Two short pivots on one axis join the hot plates of a small baker. Each passes through a fork on the lower plate and a lug on the lid's plate. Measured outward from the fork's inner face:

- At the pivot, the fork's cheeks are 3.6 mm thick and 14.7 mm apart over their outer faces. They have upright slots, in which the pivot slides as the lid rises. These are 5.2 mm wide and 8 mm long at the fork's inner face, and widen to 5.7 by 8.5 mm at its outer face.
- The lug between them is 6.1 mm wide there, with a 5 mm hole.
- A wall stands 16.5 mm outward. A rib fitted later stands 2.5 mm inward and stops the pivot from backing out.
- It goes in by hand from the inner side and must not pass right through.
- Load: 30 N across the axis when the baker is lifted by its lid.
- Up to 200 °C, with steam and batter; no lubrication.
- 200,000 a year.

Steam and 200 °C without grease call for stainless steel, here 304. At this number the pin is cold headed from wire in one blow and tumbled.

The shank is 4.9 mm, which leaves 0.1 mm in the lug's hole and, across the slots, 0.3 mm at the fork's inner face and 0.8 mm at its outer face. Strength doesn't set the size: 30 N / 18.9 mm² is 1.6 MPa in shear.

Its 16 mm length crosses both cheeks and ends short of the outer wall. The 8 mm head is wider than the slot, so the pin can't slip through. At 1.5 mm high it fits between fork and rib. The head needs only 4 mm of wire, less than one diameter, so it forms easily in a single blow. A 0.5 mm chamfer on the tip leads it through three holes in a row.

CAD program (OpenSCAD, mm):

```openscad
// Hinge pin.

$fn = 96;

PIN_HOLE = 5;
PIN_D = PIN_HOLE - 0.1;
PIN_L = 16;
PIN_HEAD_D = 8;
PIN_HEAD_H = 1.5;
PIN_CHAMFER = 0.5;
PIN_HEAD_FILLET = 0.5;

eps = 0.01;

module pin() {
    r = PIN_D / 2;
    rotate_extrude()
        polygon([
            [0, -PIN_L],
            [r - PIN_CHAMFER, -PIN_L],
            [r, -PIN_L + PIN_CHAMFER],
            [r, eps],  // runs into the head
            [0, eps]
        ]);
}

module head() {
    r = PIN_HEAD_D / 2;
    rotate_extrude()
        hull() {
            square([r, PIN_HEAD_H - PIN_HEAD_FILLET]);
            square([r - PIN_HEAD_FILLET, PIN_HEAD_H]);
            translate([r - PIN_HEAD_FILLET, PIN_HEAD_H - PIN_HEAD_FILLET])
                circle(r = PIN_HEAD_FILLET);
        }
}

union() {
    pin();
    head();
}
```
